Design the carriage of a vertical ball screw slide that carries an optical head. Take the screw's axis as datum. Two guide blocks, 32 mm wide and with their centres 44 mm apart, have their faces 15 mm behind it, each with four M3 threads on 25 x 20 mm. The ball nut has a 24 mm body, 21 long, and a flange with four M4 holes on a 32 mm circle.

The carriage runs in a channel 42 mm wide, whose lips end 17 mm in front of the axis. A fixed cover strip, 44 wide, lies 24 to 25.2 mm in front and must pass through. The head bolts on in front of the strip with four M4 screws at ±28.5 and ±34 mm and two 5 mm dowels at ±28.5 mm, 18 mm below the middle of the screws. A cable bracket needs two M3 threads, 24 mm apart, on the right flank: 26 mm in front of the axis, 2 mm below and 22 mm above that middle. Head and carriage weigh 30 N, acting up to 187 mm in front; the screw can push 1,000 N for a moment. 60 a year, indoors.

Everything here hangs on how the head gets past the strip. The carriage is a core inside the channel with wings in front of its lips, and two pads on the wings stand either side of the strip. The slot between them is 46 mm wide, 1 mm clear on each side. The pads end 31 mm in front of the axis, so a flat head plate bridges the strip.

It is milled from one block of 6061, so that pads, guide seat and nut seat keep their relation without joints. The core is 40 mm wide and 104 long. Its guide groove is 32.5 mm wide: the blocks are pushed against the left shoulder, and the spare 0.5 mm lies on the right.

The guide blocks sit low, which leaves the top for the nut's 24.1 mm bore, 22 deep. Their eight M3 screws pass through from the front, beside the 14 mm screw bore. The wings run on to 126 mm, with M3 threads at their ends for covers.

The model, in CadQuery:

```python
"""Carriage."""

from math import cos, radians, sin, tan
import cadquery as cq

PITCH = {2: 0.4, 2.5: 0.45, 3: 0.5, 4: 0.7, 5: 0.8, 6: 1, 8: 1.25}
CLEARANCE = {2: 2.2, 2.5: 2.7, 3: 3.4, 4: 4.5, 5: 5.5, 6: 6.6, 8: 9}
CAP_HEAD = {2: (3.8, 1.5), 2.5: (4.5, 2), 3: (5.5, 2.5), 4: (7, 3), 5: (8.5, 4), 8: (13, 6)}  # ISO 4762: head, key
LEAD_IN = 0.3
PRESS = 0.02


def grid(first, second):
    return [(a, b) for a in first for b in second]


def square(a, b):
    return grid((-a, a), (-b, b))


def circle(d, count, start=0):
    return [(d / 2 * cos(radians(start + 360 * k / count)), d / 2 * sin(radians(start + 360 * k / count))) for k in range(count)]


SLIDE_FACE = -17
RAIL_SEAT = 31
CHANNEL_W = 42
SHOULDER, GUIDE_ROOM = 2, 0.5  # rail and guide blocks are set against the left shoulder of their grooves, with room on the right
GUIDE_W, GUIDE_TOP, GUIDE_Z, GUIDE_HOLES = 32, RAIL_SEAT - 16, (-32, 12), square(12.5, 10)
STRIP_W = 44
STRIP_Y = -24
CARRIAGE_W = 68
CARRIAGE_L = 126
PAD_L = 84
CORE_L = 104
WING_BACK, WING_FRONT, PAD_Y = SLIDE_FACE - 1, STRIP_Y + 1, -31
NUT_D = 24
NUT_L = 21
NUT_HOLES = circle(32, 2, 30) + circle(32, 2, -30)
GUIDE_SCREWS, GUIDE_SINK = [(x, z + at) for at in GUIDE_Z for x, z in GUIDE_HOLES], 11.5
PAD_X = (-28.5, 28.5)
PAD_SCREWS, PAD_DOWELS = grid(PAD_X, (-34, 34)), grid(PAD_X, (-18,))
CAP_Z = (CARRIAGE_L + PAD_L) / 4
BRACKET_SCREWS = grid((-26,), (-2, 22))


def top(z):
    return cq.Workplane("XY", origin=(0, 0, z))


def front(y):
    return cq.Workplane("XZ", origin=(0, y, 0))


def right(x):
    return cq.Workplane("YZ", origin=(x, 0, 0))


def turned(places, profile):
    """Cutters turned from a profile of (radius, height), one at each place."""
    cutter = cq.Workplane("XZ").polyline(profile).close().revolve(360, (0, 0, 0), (0, 1, 0)).val()
    return places.eachpoint(lambda loc: cutter.moved(loc), True)


def drill_end(d, start, depth):
    """The lower part of a blind hole that ends in the drill's point."""
    return [(d / 2, -start), (d / 2, -depth), (0, -depth - d / 2 / tan(radians(59)))]


def mouth(d, lead_in=LEAD_IN):
    """The chamfered mouth of a bore."""
    return [(0, 0), (d / 2 + lead_in, 0), (d / 2, -lead_in)]


def dowel_hole(places, d, depth):
    return turned(places, mouth(d) + [(d / 2, -depth)] + drill_end(round(d - 0.2, 1), depth, depth + 1))


def tapped(places, m, depth):
    """A blind thread, drilled three pitches deeper."""
    drill = round(m - PITCH[m] + 0.01, 1)
    return turned(places, [(0, 0), (m / 2, 0), (m / 2, -depth)] + drill_end(drill, depth, depth + 3 * PITCH[m]))


core = front(WING_BACK).rect(CHANNEL_W - 2, CORE_L).extrude(WING_BACK - GUIDE_TOP - SHOULDER)
groove = front(GUIDE_TOP).center(GUIDE_ROOM / 2, 0).rect(GUIDE_W + GUIDE_ROOM, CORE_L).extrude(-SHOULDER)
wings = front(WING_BACK).rect(CARRIAGE_W, CARRIAGE_L).extrude(WING_BACK - WING_FRONT).edges("|Y").fillet(5)
# the cover strip runs between the pads
pads = (
    front(WING_FRONT)
    .pushPoints(grid(PAD_X, (0,)))
    .rect((CARRIAGE_W - STRIP_W - 2) / 2, PAD_L)
    .extrude(WING_FRONT - PAD_Y)
)
part = core.cut(groove).union(wings).union(pads)

nut_bore = NUT_D + 0.1
part = part.cut(
    turned(
        top(CORE_L / 2).pushPoints([(0, 0)]),
        mouth(nut_bore) + [(nut_bore / 2, -NUT_L - 1), (7, -NUT_L - 1), (7, -CORE_L), (0, -CORE_L)],
    )
)
part = part.cut(tapped(top(CORE_L / 2).pushPoints(NUT_HOLES), 4, 11.5))
part = (
    part.copyWorkplane(front(WING_FRONT))
    .pushPoints(GUIDE_SCREWS)
    .cboreHole(CLEARANCE[3], CAP_HEAD[3][0] + 0.5, GUIDE_SINK, GUIDE_TOP - WING_FRONT)
)
part = part.copyWorkplane(front(PAD_Y)).pushPoints(PAD_SCREWS).hole(4, WING_BACK - PAD_Y)
part = part.cut(dowel_hole(front(PAD_Y).pushPoints(PAD_DOWELS), 5 - PRESS, 8))
part = (
    part.copyWorkplane(front(WING_FRONT))
    .pushPoints(grid(PAD_X, (-CAP_Z, CAP_Z)))
    .hole(3, WING_BACK - WING_FRONT)
)
part = part.cut(tapped(right(CARRIAGE_W / 2).pushPoints(BRACKET_SCREWS), 3, 6))

result = part
```
